Design the housing that carries a rover wheel's hub bearings at the end of its fixed axle tube. Take the tube's end face as z = 0, with z outward.

The tube has a 79 mm flange with six M4 threads on a 71 mm circle, and a 56 mm spigot 2 mm high. Inside that, screw heads rise to z = 7 within a 53 mm circle.

Two ball bearings, 25 x 42 x 9, start at z = 10 and z = 34. A 42 mm bore circlip holds them. A 30 x 42 x 7 seal starts at z = 46. The turning shaft has a circlip 29.5 mm across just before the first bearing, and a 63 mm flange from z = 55.

A hard landing gives 370 N radially at z = 9, with 260 N sideways at the tyre, 160 mm from the axis. Sand all round; keep it light. Eight a year.

Side load governs: 260 N × 160 mm is 42 N m, and over bearing centres 24 mm apart that puts 1.7 kN on each bearing. The two seats must line up, so they are one continuous 42 mm bore, turned in 6061-T6.

A shoulder with a 38 mm bore stops the first bearing and clears the shaft's circlip. Behind it a 56 mm socket, 8 mm deep, centres on the tube's spigot and leaves 1 mm over the screw heads. The circlip groove follows the second bearing. The same 42 mm bore takes the seal, flush with the end at z = 53, which is 2 mm short of the turning flange.

The barrel is 49 mm outside, so its wall is 3.5 mm. In bending it sees about 8 MPa. The flange is 7 mm thick at the screws, and six bays milled between them take out weight.

CAD program (CadQuery, mm):

```python
"""Bearing housing."""

import math
import cadquery as cq

CLEAR = {3: 3.4, 4: 4.5, 5: 5.5, 6: 6.6}
LEAD_IN = 0.5
CARRIER_Y = 201
CARRIER_T = 12
AXLE_FLANGE = 79
AXLE_PILOT = 56
AXLE_PCD = 71
AXLE_SCREWS = 6
AXLE_Y = (CARRIER_Y + CARRIER_T, 321)
AXLE_LAND = 4.5
HUB_BEARING = (25, 42, 9)
HUB_BEARINGS_Y = (331, 355)
HOUSING_OD = 49
HOUSING_FLANGE_T = 11
HOUSING_END = 374
HOUSING_EAR_T, HOUSING_BAY = 7, 8


def reach(start, length, angle):
    return start[0] + length * math.cos(math.radians(angle)), start[1] + length * math.sin(math.radians(angle))


def turned(profile):
    """Revolves a half section of (diameter, z) points about z."""
    return (
        cq.Workplane("XZ")
        .polyline([(d / 2, z) for d, z in profile])
        .close()
        .revolve(360, (0, 0, 0), (0, 1, 0))
    )


def scallops(edge, depth, pcd, count, land, z0, z1):
    """Bays milled into a flange or web from its free diameter, between the screws; land is what stays round each screw's axis."""
    r = edge / 2
    gap = math.degrees(math.acos((r**2 + pcd**2 / 4 - (depth + land)**2) / (r * pcd)))
    centre = (0, 0)
    bays = cq.Workplane("XY", origin=(0, 0, z0))
    for k in range(count):
        first, last = 360 * k / count + gap, 360 * (k + 1) / count - gap
        middle = (first + last) / 2
        bays = (
            bays.moveTo(*reach(centre, r - depth, first))
            .threePointArc(reach(centre, r - depth, middle), reach(centre, r - depth, last))
            .threePointArc(reach(reach(centre, r, last), depth, last + 90), reach(centre, r + depth, last))
            .threePointArc(reach(centre, r + depth, middle), reach(centre, r + depth, first))
            .threePointArc(reach(reach(centre, r, first), depth, first - 90), reach(centre, r - depth, first))
            .close()
        )
    return bays.extrude(z1 - z0)


def turned_bearing_housing():
    bore, end = HUB_BEARING[1], HOUSING_END - AXLE_Y[1]
    seat, groove = HUB_BEARINGS_Y[0] - AXLE_Y[1], HUB_BEARINGS_Y[1] + HUB_BEARING[2] - AXLE_Y[1]
    # groove for DIN 472 42
    return turned([(AXLE_PILOT + 1, 0), (AXLE_FLANGE, 0), (AXLE_FLANGE, HOUSING_EAR_T), (62, HOUSING_EAR_T), (62, HOUSING_FLANGE_T),
                   (HOUSING_OD, HOUSING_FLANGE_T), (HOUSING_OD, end), (bore + 1, end), (bore, end - 1), (bore, groove + 1.85), (44.5, groove + 1.85),
                   (44.5, groove), (bore, groove), (bore, seat), (38, seat), (38, 8), (AXLE_PILOT, 8), (AXLE_PILOT, LEAD_IN)])


screw_holes = (
    cq.Workplane("XY")
    .polarArray(AXLE_PCD / 2, 0, 360, AXLE_SCREWS)
    .circle(CLEAR[4] / 2)
    .extrude(HOUSING_EAR_T)
)

housing = (
    turned_bearing_housing()
    .cut(scallops(AXLE_FLANGE, HOUSING_BAY, AXLE_PCD, AXLE_SCREWS, AXLE_LAND, 0, HOUSING_EAR_T))
    .cut(screw_holes)
)

result = housing
```
